This is the fixed base of an indoor robot arm, moved often; 600 a year. Heights are from its underside, the rest from the vertical shoulder axis. It bolts to a stand with four M10 on a 160 mm square, centred 32 mm behind the axis, within 220 x 220 mm. A round 110 mm drive plate sits at height 233 on eight M6, 15° either side of front, rear and sides on a 99 mm circle. Its motor, 80 mm square and 104 over the corners, goes in from above and hangs down to 117. The top face, at 256, takes a stop block on two M8, 22° either side of the rear on a 148 mm circle. On the back face, at 128 mm, a cable neck (M5 at heights 150 and 244) and a connector panel (M4 at 9 and 133) are screwed on at ±54.5 mm; cables pass inside. Two 8 mm dowels place the foot on the stand, one 80 mm behind the axis and 80 mm to the right, one 22 mm ahead and 80 mm to the left. Inside, a socket plate for the cables is screwed on from the rear with two M4 at height 66 and ±37.5 mm, 30 mm behind the axis, and an M4 earth screw sits at height 125, 114 mm behind and 38 mm to the right. Two M8 in the top face, 108 mm behind and at ±50 mm, take lifting eyes for the 53.5 kg robot. A rating plate is held on the right side by four 2.5 mm rivets, at heights 24 and 54, 41 and 92 mm behind. The arm brings 490 N m of tilt and 395 N m of torque.

The base carries tilt and torque but never moves, so mass here costs no speed. Cast iron is stiff, and sand casting suits 600 a year. The casting is made on its side with one core, which leaves through the open back and gives the room for motor and cables. Front walls run from 11.5 mm at the foot to 8.5 mm under the ledge.

The ledge under the drive plate is 22 mm thick, enough for M6 threads 13.5 mm deep. An 82 mm square opening with R11 corners is milled through it for the motor. Its straight sides leave room for the screw pairs, while its corners fall between them.

The foot is 194 x 188 x 14.5 mm. Tilt along a diagonal loads one bolt most, with about 490 / 0.226 = 2.2 kN, little for M10. Foot, back and top carry 4 mm of stock and are faced, and each bolt gets a milled recess.

The two lifting eyes stand in one line, 108 mm behind the axis, with the arm above and ahead of them. Hung from these alone, the robot tips forward. So a label of 70 x 35 mm on the top face, between their holes, calls for a third sling, round the arm.

The M5 holes in the back are drilled 14.4 mm deep and threaded 12 mm, enough for the neck's screws, which reach in 10.5 mm. With 14 mm of thread they would be drilled 16.4 mm deep, and the upper two would end 0.3 mm from the threads for the lifting eyes, so a drill could break through. The shorter holes leave 2.1 mm there.

The part in build123d (millimetres):

```python
"""Pedestal."""

import math
from collections import namedtuple
from functools import cache
from build123d import *

LEAD_IN = 0.5
IRON_STOCK = 4
Thread = namedtuple("Thread", "pitch clear head key sink")  # clearance hole, ISO 4762 head and key, counterbore
METRIC = {3: Thread(0.5, 3.4, 5.5, 2.5, 6.5), 4: Thread(0.7, 4.5, 7, 3, 8), 5: Thread(0.8, 5.5, 8.5, 4, 10), 6: Thread(1, 6.6, 10, 5, 11),
          8: Thread(1.25, 9, 13, 6, 15), 10: Thread(1.5, 11, 16, 8, 18), 32: Thread(1.5, 32.4, None, None, None)}
FOOT_FRONT, FOOT_HALF, FOOT_T, FOOT_R = 66, 94, 14.5, 16
FOOT_BOLT_X, FOOT_PITCH, FOOT_SEAT_Z, FOOT_SEAT = -32, 160, 13, (12, 11)  # four M10 on a square; how far each recess reaches inward
FOOT_DOWELS, SEAT_RUN_R = [(-80, -80), (22, 80)], 8
BACK_X, DECK_Z = -128, 256
COLUMN_R_LOW, COLUMN_R_TOP, COLUMN_FLARE, COLUMN_EDGE = 65, 61.3, 5, 10
COLLAR_R, COLLAR_Z, COLLAR_RUN_Z = 64, 232, 208
ROOM_R, ROOM_HALF, FLOOR_Z, CEILING_Z, ROOM_EDGE = 53.5, 46, 14, 226, 5
MOTOR_WAY, MOTOR_WAY_R, PLATE_SEAT_D, PLATE_SEAT_Z, PLATE_PITCH = 82, 11, 110.2, 233, 99  # the J1 motor goes down through a milled opening in the ledge
LEDGE_X, LEDGE_Z, CORED_WAY = -62, 211, 75
WALL_BOSS, EARTH_AT, EARTH_FACE_W = 16, (-114, -38, 125), 12  # the earth screw's boss has a bare, milled face
JUNCTION_X = -30
JUNCTION_Z = 66
JUNCTION_SCREW_Y = 37.5
BACK_SCREW_Y, NECK_SCREW_Z, PANEL_SCREW_Z = 54.5, (244, 150), (133, 9)
LIFT_SCREW = (-108, 50)  # two M8 close the holes for the lifting eyes; a label between them calls for a third sling, round the arm
RATING_PLATE = ((-92, -41), (24, 54))
PAIRS = [90 * k + a for k in range(4) for a in (-15, 15)]
BLOCK_R = (64, 84)
BLOCK_SCREW_ANGLE = 22
ROOT_R = 2
UP = (0, 0, 1)
DOWN = (0, 0, -1)
FORE = (1, 0, 0)
AFT = (-1, 0, 0)
LEFT = (0, 1, 0)


def tan(angle):
    return math.tan(math.radians(angle))


def polar(r, angle, centre=(0, 0)):
    return centre[0] + r * math.cos(math.radians(angle)), centre[1] + r * math.sin(math.radians(angle))


def mirrored(points):
    """Each point with its twin on the other side of y = 0."""
    return [(p[0], side * p[1], *p[2:]) for p in points for side in (1, -1)]


def corners(width, height, centre=(0, 0)):
    return [(centre[0] + a * width / 2, centre[1] + b * height / 2) for a in (1, -1) for b in (1, -1)]


def level(points, z):
    return [(x, y, z) for x, y in points]


def circle_of(d, angles, z, centre=(0, 0)):
    return level([polar(d / 2, angle, centre) for angle in angles], z)


def turned(profile, rounds=(), chamfers=()):
    """A solid of revolution about z from (radius, z) corners; rounds: (corner, radius) pairs; chamfers: corners that get a lead-in."""
    with BuildPart() as body:
        with BuildSketch(Plane.XZ) as half:
            Polygon(*profile, align=None)
            for corner, radius in rounds:
                fillet(half.vertices().sort_by_distance((*corner, 0))[0], radius)
            for corner in chamfers:
                chamfer(half.vertices().sort_by_distance((*corner, 0))[0], LEAD_IN)
        revolve(axis=Axis.Z)
    return body.part


def seat(d, z, deep):
    """The room of a round seat with its lead-in, from z down by deep (up, if negative)."""
    s = math.copysign(1, deep)
    return turned([(0, z), (d / 2 + LEAD_IN, z), (d / 2, z - s * LEAD_IN), (d / 2, z - deep), (0, z - deep)])


def drafted(face, z0, z1, angle):
    """A face of Plane.XY, drawn from z0 to z1 and narrowing by angle."""
    body = Solid.extrude_taper(face, face.normal_at() * abs(z1 - z0), angle) if angle else Solid.extrude(face, (0, 0, z1 - z0))
    return (body if body.center().Z * (z1 - z0) > 0 else body.mirror(Plane.XY)).moved(Pos(0, 0, z0))


def outline(points, rounds=()):
    """A face of Plane.XY from its corners; rounds: (corner, radius) pairs."""
    with BuildSketch() as flat:
        Polygon(*points, align=None)
        for corner, radius in rounds:
            fillet(flat.vertices().sort_by_distance((*corner, 0))[0], radius)
    return flat.sketch.face()


Holes = namedtuple("Holes", "at way d deep kind through sink fine", defaults=("drill", False, None, None))


def tapped(at, way, m, deep, through=False, fine=None):
    return Holes(at, way, m, deep, "tap", through, fine=fine)


def pitch_of(holes):
    return holes.fine or METRIC[holes.d].pitch


def passing(at, way, m, wall, sink=0):
    """Clearance holes for screws, counterbored so deep."""
    return Holes(at, way, METRIC[m].clear, wall, "drill", True, (METRIC[m].sink, sink) if sink else None)


def pilot_hole(holes):
    """Diameter and depth that are drilled before a tap or reamer."""
    if holes.kind == "tap":
        pitch = pitch_of(holes)
        return round(holes.d - pitch + 0.001, 1), holes.deep + 3 * pitch
    return (round(holes.d - 0.2, 1), holes.deep + 1) if holes.kind == "ream" else (holes.d, holes.deep)


def hole_room(holes):
    r, (core, deep) = holes.d / 2, pilot_hole(holes)
    mouth = [(r, 0)]
    if holes.sink:
        wide, sunk = holes.sink[0] / 2, holes.sink[1]
        mouth = [(wide, 0), (wide, -sunk), (r, -sunk)] if sunk else [(wide, 0), (r, r - wide)]
    floor = [(0, -holes.deep)]
    if not holes.through:  # the drill's point
        floor = [(core / 2, -holes.deep), (core / 2, -deep)] * (deep > holes.deep) + [(0, -deep - core / 2 * tan(20))]
    return turned([(0, 0), *mouth, (r, -holes.deep), *floor])


def mouths(holes, lift=0):
    """A place on each hole, z out of it, where a screw's head bears."""
    way = Vector(holes.way)
    return [Location(Plane(Vector(at) + way * ((holes.sink and holes.sink[1] or 0) - lift), z_dir=-way)) for at in holes.at]


def drill(*groups):
    """Cuts groups of holes into the part that is being built."""
    for holes in groups:
        room = hole_room(holes)
        add([room.moved(place) for place in mouths(holes._replace(sink=None))], mode=Mode.SUBTRACT)


FOOT_BOLTS = corners(FOOT_PITCH, FOOT_PITCH, (FOOT_BOLT_X, 0))
BLOCK_SCREWS = [polar(sum(BLOCK_R) / 2, 180 + side * BLOCK_SCREW_ANGLE) for side in (1, -1)]
NECK_SCREWS = [(y, z) for z in NECK_SCREW_Z for y in (BACK_SCREW_Y, -BACK_SCREW_Y)]
PANEL_SCREWS = [(y, z) for z in PANEL_SCREW_Z for y in (BACK_SCREW_Y, -BACK_SCREW_Y)]
FOOT_HOLES = [passing(level(FOOT_BOLTS, 0), UP, 10, FOOT_T + 2), Holes(level(FOOT_DOWELS, 0), UP, 8, FOOT_T + 2, "ream", True)]
PLATE_TAPS = tapped(circle_of(PLATE_PITCH, PAIRS, PLATE_SEAT_Z), DOWN, 6, 13.5)
BLOCK_TAPS, LIFT_TAPS = tapped(level(BLOCK_SCREWS, DECK_Z), DOWN, 8, 16), tapped(level(mirrored([LIFT_SCREW]), DECK_Z), DOWN, 8, 16)
BACK_TAPS = [tapped([(BACK_X, *at) for at in NECK_SCREWS], FORE, 5, 12), tapped([(BACK_X, *at) for at in PANEL_SCREWS], FORE, 4, 10)]  # the upper M5 end 2.1 from the lifting eyes' threads
EARTH_TAP, JUNCTION_TAPS = tapped([EARTH_AT], FORE, 4, 9), tapped(mirrored([(JUNCTION_X, JUNCTION_SCREW_Y, JUNCTION_Z)]), FORE, 4, 9.5)
RIVET_HOLES = Holes([(x, -COLUMN_R_LOW, z) for x in RATING_PLATE[0] for z in RATING_PLATE[1]], LEFT, 2.5, 6)


@cache
def pedestal_outside():
    """The pedestal as cast, parted on y = 0, with stock under the foot, on the deck and on the back."""
    top, back, front = DECK_Z + IRON_STOCK, BACK_X - IRON_STOCK, FOOT_FRONT - FOOT_HALF * tan(1)
    foot = outline([(back, -FOOT_HALF), (front, -FOOT_HALF), (FOOT_FRONT, 0), (front, FOOT_HALF), (back, FOOT_HALF)], [(at, FOOT_R) for at in mirrored([(front, FOOT_HALF)])])
    root, edge = (COLUMN_R_LOW, FOOT_T), (COLUMN_R_TOP, top)
    wall = outline([(0, 0), (COLUMN_R_LOW + 10, 0), (COLUMN_R_LOW + 10, FOOT_T), root, edge, (0, top)], [(root, COLUMN_FLARE), (edge, COLUMN_EDGE)])
    side = (Plane.XZ * wall).rotate(Axis.Z, -90)
    with BuildPart() as pedestal:
        revolve(side, Axis.Z, 180)
        extrude([side, side.rotate(Axis.Z, 180)], -back, dir=AFT)
        with BuildSketch(Plane.YZ):
            Polygon((-FOOT_HALF, -IRON_STOCK), (FOOT_HALF, -IRON_STOCK), (FOOT_HALF, FOOT_T), (0, FOOT_T + FOOT_HALF * tan(1)), (-FOOT_HALF, FOOT_T), align=None)
        extrude(amount=-back, both=True)
        add(drafted(foot, -IRON_STOCK, top, 0), mode=Mode.INTERSECT)
        add(turned([(0, COLLAR_RUN_Z), (COLUMN_R_TOP, COLLAR_RUN_Z), (COLLAR_R, COLLAR_Z), (COLLAR_R, top), (0, top)], [((COLLAR_R, COLLAR_Z), 60)]))
    return pedestal.part


def pedestal_room(beyond):
    """The cored room for the J1 motor and the harness, running so far beyond the back and the deck."""
    with BuildPart() as behind_ledge:
        with Locations((LEDGE_X, 0, CEILING_Z)):
            Box(LEDGE_X + beyond - BACK_X, 2 * ROOM_HALF, CEILING_Z - LEDGE_Z + 3 * ROOM_EDGE, align=(Align.MAX, Align.CENTER, Align.MAX))
        fillet(behind_ledge.edges().filter_by(lambda e: e.center().X > BACK_X - beyond + 1 and e.center().Z > LEDGE_Z - ROOM_EDGE), ROOM_EDGE)
    with BuildPart() as bosses:
        with Locations((EARTH_AT[0] - 2, EARTH_AT[1] - 7.5, EARTH_AT[2]), *mirrored([(JUNCTION_X, ROOM_HALF - 1, JUNCTION_Z)])):
            Box(WALL_BOSS + 2, WALL_BOSS + 10, WALL_BOSS, align=(Align.MIN, Align.CENTER, Align.CENTER))
        fillet(bosses.edges().filter_by(Axis.X), 3)
    with BuildPart() as room:
        with BuildSketch(Plane.XY.offset(FLOOR_Z)) as plan:
            Circle(ROOM_R)
            Rectangle(beyond - BACK_X, 2 * ROOM_HALF, align=(Align.MAX, Align.CENTER))
            fillet(plan.vertices().filter_by(lambda v: -ROOM_R < v.X < 0 and abs(v.Y) > 1), 30)
        extrude(amount=LEDGE_Z - FLOOR_Z)
        rims = room.faces().filter_by(Plane.XY).edges()
        fillet(rims.filter_by(lambda e: e.center().X > BACK_X), ROOM_EDGE)
        add(behind_ledge.part)
        with BuildSketch(Plane.XY.offset(LEDGE_Z - 2 * ROOM_EDGE)):
            RectangleRounded(CORED_WAY, CORED_WAY, MOTOR_WAY_R)
        extrude(amount=DECK_Z + beyond - LEDGE_Z + 2 * ROOM_EDGE)
        add(bosses.part, mode=Mode.SUBTRACT)
        fillet(room.edges(Select.NEW), ROOT_R)
    return room.part


def motor_way():
    with BuildSketch() as way:
        RectangleRounded(MOTOR_WAY, MOTOR_WAY, MOTOR_WAY_R)
    return way.face()


with BuildPart() as pedestal:
    add(pedestal_outside())
    add(pedestal_room(10), mode=Mode.SUBTRACT)
    with Locations((BACK_X, 0, 0)):  # foot, back and deck are faced
        Box(400, 400, DECK_Z, align=(Align.MIN, Align.CENTER, Align.MIN), mode=Mode.INTERSECT)
    add(seat(PLATE_SEAT_D, DECK_Z, DECK_Z - PLATE_SEAT_Z), mode=Mode.SUBTRACT)
    add(drafted(motor_way(), LEDGE_Z - 1, DECK_Z, 0), mode=Mode.SUBTRACT)
    with Locations(EARTH_AT):
        Box(3, EARTH_FACE_W, 2 * WALL_BOSS, align=(Align.MAX, Align.CENTER, Align.CENTER), mode=Mode.SUBTRACT)
    for x, y in FOOT_BOLTS:  # a recess for each bolt's head
        out = math.copysign(1, x - FOOT_BOLT_X)
        with BuildSketch(Plane.XZ.offset(math.copysign(FOOT_SEAT[1], y) - y)):
            with Locations((x + out * (20 - FOOT_SEAT[0]), FOOT_SEAT_Z + SEAT_RUN_R)):
                SlotCenterToCenter(40, 2 * SEAT_RUN_R)
        extrude(amount=30, dir=(0, math.copysign(1, y), 0), mode=Mode.SUBTRACT)
    drill(*FOOT_HOLES, PLATE_TAPS, BLOCK_TAPS, LIFT_TAPS, *BACK_TAPS, RIVET_HOLES, EARTH_TAP, JUNCTION_TAPS)

result = pedestal.part
```
